- One of two rails for a ceiling vehicle, 1,600 mm long. Datum: running surface z = 0, track centreline y = 0, x from one end.
- Two wheels, 374 mm apart, run on y 95 to 125, with up to 580 N each.
- Guide rollers run on a vertical face at y = 90, z −3 to −21.
- Supports stand on top at x = 405 and 1,505, y 138 to 160. Each has two M6 threads at y = 146, 8 mm either side.
- A cable holder's 3 mm upright stands at y 92 to 95, its top at z = −24.5. Its foot is drawn up toward z = −71 by M4 screws at y = 118, x = 60, 430, 800, 1,170 and 1,540.
- A mark strip lies on y = 160: M4 at z = −9, x = 60, 800 and 1,540.
- Below z = −27, room is y 95 to 136.5.
- Cleanroom; 300 a year.

The section is the same all along, so I extrude it in 6063-T6, saw it and drill it.

Stiffness between the supports, 1,100 mm apart, settles the shape. A plain strip of 70 × 18 mm would sag about 12 mm under both wheels. A hollow box under the head, 41 mm wide and reaching down to z = −71, brings the second moment of area to about 960,000 mm⁴ and the sag to 0.4 mm. Being closed, it also resists the twist from wheels that run inside the line of the supports.

The box has 4 mm walls and a 6 mm deck. Its sole is 7 mm thick, to give the M4 screws thread. The outer lip is 18 mm thick: M6 heads sink 7 mm into it from below, which leaves 11 mm under the supports. A groove 3.2 mm wide behind the roller face takes the cable holder's upright. The mark strip's M4 threads go 9 mm into the lip's edge.

The part in build123d (millimetres):

```python
"""Far rail."""

from math import copysign, hypot
from build123d import *

def grid(us, vs):
    return [(u, v) for u in us for v in vs]


def both(size):
    return (-size, size)


def in_a_row(count, pitch):
    return [(k - (count - 1) / 2) * pitch for k in range(count)]


CLEAR = {3: 3.4, 4: 4.5, 5: 5.5, 6: 6.6}
PITCH = {3: 0.5, 4: 0.7, 5: 0.8, 6: 1}
TRACK_START = -400
TRACK_L = 1600
RAIL_IN = 90
RAIL_OUT = 160
RAIL_H = 27
RAIL_LIP = 18
RAIL_STEP = 140
YOKE_XS = (5, 1105)
YOKE_SCREW_X = 8
YOKE_SCREW_Y = 146
FEEDER_LOW, FEEDER_WALL, FEEDER_GUARD_T, FEEDER_SCREW_Y = -79, 2.5, 3, 118
RAIL_BOX, RAIL_WALL, RAIL_DECK, RAIL_SOLE = (95, 136), 4, 6, 7  # the box under the rail's head
RAIL_FOOT, HOLDER_BACK, HOLDER_GROOVE = FEEDER_LOW + FEEDER_GUARD_T + 2 * FEEDER_WALL, 92, 3
FEEDER_SCREW_XS = [TRACK_L / 2 + x for x in in_a_row(5, 370)]
MARK_SCREW_XS = FEEDER_SCREW_XS[::2]
MARK_SCREW_Z = -9
UP = (0, 0, 1)
FAR = (0, 1, 0)
AHEAD = (1, 0, 0)
ADD, CUT, CENTRE = Mode.ADD, Mode.SUBTRACT, [(0, 0)]


def outline(points):
    """A polygon; a third number rounds that corner."""
    with BuildSketch() as sketch:
        Polygon(*[p[:2] for p in points], align=None)
        for u, v, radius in (p for p in points if len(p) > 2 and p[2]):
            fillet(min(sketch.vertices(), key=lambda c: hypot(c.X - u, c.Y - v)), radius)
    return sketch.sketch


def oblong(u0, u1, v0, v1, radius=0):
    return outline([(u0, v0, radius), (u1, v0, radius), (u1, v1, radius), (u0, v1, radius)])


def discs(diameter, points):
    with BuildSketch() as sketch:
        with Locations(*points):
            Circle(diameter / 2)
    return sketch.sketch


def across(axis, at):
    return {"X": Plane.YZ.offset(at), "Y": Plane.XZ.offset(-at), "Z": Plane.XY.offset(at)}[axis]


def pad(sketch, start, end, axis="Z", mode=ADD):
    """Extrudes a sketch between two places on an axis."""
    extrude(across(axis, min(start, end)) * sketch, abs(end - start), dir={"X": AHEAD, "Y": FAR, "Z": UP}[axis], mode=mode)


def pocket(sketch, start, end, axis="Z"):
    pad(sketch, start, end, axis, CUT)


def drill(diameter, start, end, points=CENTRE, axis="Z"):
    pocket(discs(diameter, points), start, end, axis)


def tap(size, face, bottom, points=CENTRE, axis="Z"):
    """Blind threads; the core hole runs three pitches deeper."""
    drill(size, face, bottom, points, axis)
    drill(size - PITCH[size], face, bottom + copysign(3 * PITCH[size], bottom - face), points, axis)


def counterbore(size, face, seat, back, points=CENTRE, axis="Z"):
    drill(CLEAR[size], face, back, points, axis)
    drill({3: 6, 4: 8, 5: 9.5, 6: 11}[size], face, seat, points, axis)


side = 1

(inner, outer), groove = RAIL_BOX, HOLDER_GROOVE - RAIL_H
yoke_holes = [(x - TRACK_START + dx, YOKE_SCREW_Y) for x in YOKE_XS for dx in both(YOKE_SCREW_X)]
with BuildPart() as rail:
    pad(outline([(RAIL_IN, 0, 1), (RAIL_OUT, 0, 1), (RAIL_OUT, -RAIL_LIP, 1), (RAIL_STEP, -RAIL_LIP), (RAIL_STEP, -RAIL_H, 1), (outer, -RAIL_H),
                 (outer, RAIL_FOOT, 1), (inner, RAIL_FOOT, 1), (inner, groove), (HOLDER_BACK - 0.2, groove), (HOLDER_BACK - 0.2, -RAIL_H), (RAIL_IN, -RAIL_H, 1)]), 0, TRACK_L, "X")
    pocket(oblong(inner + RAIL_WALL, outer - RAIL_WALL, RAIL_FOOT + RAIL_SOLE, -RAIL_DECK, 3), 0, TRACK_L, "X")
    counterbore(6, -RAIL_LIP, 7 - RAIL_LIP, 0, yoke_holes)
    drill(4, RAIL_FOOT, RAIL_FOOT + RAIL_SOLE, grid(FEEDER_SCREW_XS, [FEEDER_SCREW_Y]))
    if side > 0:
        tap(4, RAIL_OUT, RAIL_OUT - 9, grid(MARK_SCREW_XS, [MARK_SCREW_Z]), "Y")
    else:
        mirror(about=Plane.XZ, mode=Mode.REPLACE)

result = rail.part
```
